Air at up to 1.0 MPa acts on either side of this piece and moves it 25.4 mm in a honed 32.05 mm bore, at up to 500 mm/s. Its front face bears on the shoulder of a 16 mm rod, whose 9.97 mm spigot reaches 7.2 mm back into it, and a flat-faced holder with a 23.8 mm hub is bolted against its rear face to clamp it there. It carries a double-acting seal of 32 x 24 x 3 mm and a 10 x 1.5 mm O-ring on the spigot, and at full stroke its front face strikes a soft ring 18.5 mm inside and 25 mm outside with 0.3 J; the cylinder needs to stay short, and 4,000 are made a year.

The piston must be thicker than the 7.2 mm spigot, or the holder would clamp on the spigot and leave the piston loose. I make it 7.5 mm, which gives 0.3 mm of margin and little extra length.

It is turned from 6061-T6 bar, with the bore and both grooves cut in one chucking so that they run true. The outside is 31.8 mm, so the seal and not the metal touches the bore. The seal's groove is 3.3 mm wide with a 24 mm floor, which leaves a 2.1 mm land on each side.

The O-ring lies in a groove 1.2 mm deep inside the 10 mm hole. On the spigot it is squeezed by about 19 per cent. The rims of the outside and of the hole have 0.5 mm chamfers, and the piece is the same either way round, so it cannot go on backwards.

The part in FreeCAD (millimetres):

```python
"""Piston. The same either way round."""

import FreeCAD as App
import Part
from FreeCAD import Vector

BORE = 32
LEAD = 0.5  # lead-in chamfers
GLAND_DEPTH = 1.2
GLAND_W = 2
PISTON_D, PISTON_T = BORE - 0.2, 7.5
PISTON_SEAL_ID = 24
PISTON_GROOVE_W = 3.3
SPIGOT_D = 10

piston = Part.makeCylinder(PISTON_D / 2, PISTON_T)
piston = piston.cut(Part.makeCylinder(SPIGOT_D / 2, PISTON_T + 2, Vector(0, 0, -1)))

# The rims of the piston and of its hole, at both ends
rims = [e for e in piston.Edges if isinstance(e.Curve, Part.Circle)]
piston = piston.makeChamfer(LEAD, rims)

# Seal groove round the outside
base = Vector(0, 0, (PISTON_T - PISTON_GROOVE_W) / 2)
groove = Part.makeCylinder(BORE / 2, PISTON_GROOVE_W, base)
groove = groove.cut(Part.makeCylinder(PISTON_SEAL_ID / 2, PISTON_GROOVE_W, base))

# Gland in the hole
gland = Part.makeCylinder(SPIGOT_D / 2 + GLAND_DEPTH, GLAND_W, Vector(0, 0, (PISTON_T - GLAND_W) / 2))

result = piston.cut(groove).cut(gland)
Part.show(result)
```
